This plate closes the rear of a robot's base and carries its sockets. Datum: base centreline (y) and floor (z), in mm.

- Base: flat frame, y ±135, z 10 to 140, round a 208 × 86 opening centred at z 75. Eight M5 at y ±42 and ±114, z 24 and 126; their holes break through the 12 mm frame into the base, and the screws go in with thread-locker.
- Power socket at (42, 58): body 111 × 34, flange 140 × 43, outside M4 on 130 × 32.
- Encoder socket at (−66, 101): body Ø29.9, flange 36.5 square, outside M3 on a 29.4 square.
- Battery holder inside at (42, 102): opening 106 × 18, M3 at (7, 84.5) and (77, 84.5). Cells change from outside; lid M4 on 122 × 18.
- Circuit board inside at (−61, 58): M3 on 62 × 30.

Plugs are pulled hard and often. IP54: no screw hole may leak past the seals. 300 a year.

Two sockets, a battery and a board hang on one plate, and none of their screws may open a leak. All their threads are therefore blind, and that sets the thickness. An M4 thread 5.3 mm deep needs a hole 7.8 mm deep with its drill point. A 10 mm plate leaves 2.2 mm of metal behind it; an 8 mm plate would leave almost none.

Aluminium 6061-T6 takes these threads and keeps the plate light. The outline and windows are laser-cut, and the holes are then drilled and tapped from both sides.

The plate is 244 × 116 mm and overlaps the base opening by 18 mm at the sides and 15 mm above and below. The power window is 113 × 35 mm and the encoder hole 30.5 mm, just clear of the bodies, so the flanges keep sealing faces at least 4 mm wide round the power window and 3 mm round the encoder hole. Of the screw holes, only the eight 5.5 mm fixing holes go right through. Their M5 threads open into the base, so the thread-locker on these screws must seal them.

CAD program (CadQuery, mm):

```python
"""Connector plate. x is the base's y, and y is the base's z, from the floor; z = 0 is the plate's outer face, and z runs into the base."""

import math
import cadquery as cq

PITCH = {3: 0.5, 4: 0.7, 5: 0.8, 6: 1, 8: 1.25, 10: 1.5, 12: 1.75, 20: 1.5, 32: 1.5, 40: 1.5}
TAP_DRILL = {3: 2.5, 4: 3.3, 5: 4.2, 6: 5, 8: 6.8, 10: 8.5, 12: 10.2, 20: 18.5}
CLEAR = {3: 3.4, 4: 4.5, 5: 5.5, 6: 6.6, 8: 9, 10: 11, 12: 13.5}
PLATE_HALF, PLATE_LOW, PLATE_HIGH, PLATE_SHEET = 122, 17, 133, 10
PLATE_MID = (PLATE_LOW + PLATE_HIGH) / 2
POWER_AT, SIGNAL_AT, BATTERY_AT, BOARD_AT = (42, 58), (-66, 101), (42, 102), (-61, 58)  # y, z on the connector plate
POWER_PITCH = (130, 32)
SIGNAL_PITCH = 29.4
SIGNAL_HOLE = 30.5
BATTERY_WINDOW = (106, 18)
BOARD_W = 40
BOARD_H = 72
CONE = math.tan(math.radians(20))  # a carbide drill's point


def oblong(at, w, h, r):
    """A block of the plate's thickness with rounded corners."""
    return (
        cq.Workplane("XY")
        .box(w, h, PLATE_SHEET, centered=(True, True, False))
        .edges("|Z")
        .fillet(r)
        .translate((*at, 0))
    )


def tapped(points, m, top, depth, into):
    """Blind tapped holes from the face at top; into is 1 for up and -1 for down."""
    r, core = m / 2, TAP_DRILL[m] / 2
    floor = depth + 2 * PITCH[m] + 0.5  # where the full diameter of the tapping drill ends
    section = [(0, 0), (r, 0), (r, depth), (core, depth), (core, floor), (0, floor + core * CONE)]
    hole = (
        cq.Workplane("XZ")
        .polyline([(x, top + into * z) for x, z in section])
        .close()
        .revolve(360, (0, 0), (0, 1))
        .val()
    )
    return cq.Workplane("XY").pushPoints(points).eachpoint(lambda loc: hole.moved(loc))


def shifted(points, by):
    return [(a + by[0], b + by[1]) for a, b in points]


PLATE_SCREWS = [(y, z) for y in (-114, -42, 42, 114) for z in (PLATE_LOW + 7, PLATE_HIGH - 7)]
BOARD_SCREWS = [(a * (BOARD_W / 2 - 5), b * (BOARD_H / 2 - 5)) for a in (-1, 1) for b in (-1, 1)]
BATTERY_SCREWS, LID_SCREWS = [(s * 35, -17.5) for s in (-1, 1)], [(a * 61, b * 9) for a in (-1, 1) for b in (-1, 1)]
POWER_SCREWS = [(a * POWER_PITCH[0] / 2, b * POWER_PITCH[1] / 2) for a in (-1, 1) for b in (-1, 1)]
SIGNAL_SCREWS = [(a * SIGNAL_PITCH / 2, b * SIGNAL_PITCH / 2) for a in (-1, 1) for b in (-1, 1)]

# The tapped holes are blind, so that none passes the gaskets.
outside = shifted(POWER_SCREWS, POWER_AT) + shifted(LID_SCREWS, BATTERY_AT)
inside = shifted([(y, x) for x, y in BOARD_SCREWS], BOARD_AT) + shifted(BATTERY_SCREWS, BATTERY_AT)

result = (
    oblong((0, PLATE_MID), 2 * PLATE_HALF, PLATE_HIGH - PLATE_LOW, 6)
    .cut(oblong(BATTERY_AT, *BATTERY_WINDOW, 3))
    .cut(oblong(POWER_AT, POWER_PITCH[0] - 17, 35, 3))
    .cut(cq.Workplane("XY").center(*SIGNAL_AT).circle(SIGNAL_HOLE / 2).extrude(PLATE_SHEET))
    .cut(cq.Workplane("XY").pushPoints(PLATE_SCREWS).circle(CLEAR[5] / 2).extrude(PLATE_SHEET))
    .cut(tapped(inside, 3, PLATE_SHEET, 5, -1))
    .cut(tapped(outside, 4, 0, 5.3, 1))
    .cut(tapped(shifted(SIGNAL_SCREWS, SIGNAL_AT), 3, 0, 5.5, 1))
)
```
